Design the shaft for a drone motor that turns at 41,000 rpm. Heights are from the motor's foot.

It runs in two ball bearings of 1.5 mm bore, at 0 to 2 mm and 7.6 to 9.6 mm; their inner rings are 2.3 mm across. It must slide through both, so that the rotor can be taken out for new bearings. The rotor's cap has a 2.0 mm bore from 10.9 to 12.9 mm and must be fixed to the shaft for good. The propeller sits on the cap's top face and is centred by the shaft, in a 1.485 mm bore 5 mm deep.

Thrust lifts the rotor with 2 N, and a knock may reach 20 N either way; it must neither lift out nor sink. Below the foot there is a 4.2 mm hole through a 2 mm plate, and nothing may stand out beneath. Quantity: 12,000 a year.

One collar does two jobs. It is 2.02 mm across and runs from 9.6 to 12.9 mm. Its upper part presses into the cap with 0.02 mm of interference, and its lower end stands on the upper bearing's inner ring, so the rotor can't sink. At 2.02 mm it stays within the 2.3 mm ring and off the shield.

The collar is upset on stainless wire, which saves turning the whole length down from thicker bar. The shaft is then hardened and ground. The journals are 1.496 mm, a sliding fit in the bearings, and the top end stands 3.5 mm out of the cap to centre the propeller.

Under the collar the journal has an undercut, 1.4 mm across, from 9.1 to 9.6 mm. In a plain corner the grinding wheel would leave a radius of about 0.1 mm, the bearing's ring has a corner of only about 0.05 mm, and the collar would not stand flat on it. The undercut is turned before hardening, and the wheel runs out in it.

Against lifting, a 1.2 mm groove just under the foot takes an E-clip, with a shim between clip and bearing. A 20 N pull puts 20 / 1.13 = 18 MPa on the groove's core. The tail ends 1.35 mm below the foot, inside the plate.

CAD program (FreeCAD, mm):

```python
"""Motor shaft. The collar is pressed into the cap and stands on the upper bearing's inner ring."""

import FreeCAD as App
import Part
from FreeCAD import Vector

SEAT_Z = 12.9
STATOR_H = 6
STATOR_Z = 3.6
STATOR_TOP = STATOR_Z + STATOR_H
SHAFT_D, SHAFT_COLLAR_D, SHAFT_OUT, SHAFT_TAIL = 1.5, 2.0, 3.5, 1.35
PRESS = 0.02
SHIM_T = 0.3
GROOVE_D = 1.2
CLIP_T = 0.3
GROOVE_W = 0.5  # the narrowest grooving tool, where the standard has 0.34
UNDERCUT_D, UNDERCUT_W = 1.4, 0.5  # the grinding wheel runs out here, so that the collar stands flat on the bearing's ring
END_PLAY = 0.1  # set by the choice of shim
CLIP_Z = -SHIM_T - CLIP_T - END_PLAY
SHAFT_ENDS = (-SHAFT_TAIL, SEAT_Z + SHAFT_OUT)
SHAFT_CHAMFER = 0.15
JOURNAL_D = SHAFT_D - 0.004  # g5: it slides through both bearings, and the bell lifts off when the clip is out

r, collar, c, (low, high) = JOURNAL_D / 2, (SHAFT_COLLAR_D + PRESS) / 2, SHAFT_CHAMFER, SHAFT_ENDS
points = [(0, low), (r - c, low), (r, low + c), (r, CLIP_Z), (GROOVE_D / 2, CLIP_Z), (GROOVE_D / 2, CLIP_Z + GROOVE_W), (r, CLIP_Z + GROOVE_W),
          (r, STATOR_TOP - UNDERCUT_W), (UNDERCUT_D / 2, STATOR_TOP - UNDERCUT_W), (UNDERCUT_D / 2, STATOR_TOP),
          (collar, STATOR_TOP), (collar, SEAT_Z - c), (collar - c, SEAT_Z), (r, SEAT_Z), (r, high - c), (r - c, high), (0, high), (0, low)]
profile = Part.Face(Part.makePolygon([Vector(x, 0, z) for x, z in points]))
shaft = profile.revolve(Vector(0, 0, 0), Vector(0, 0, 1), 360)

result = shaft
Part.show(result)
```
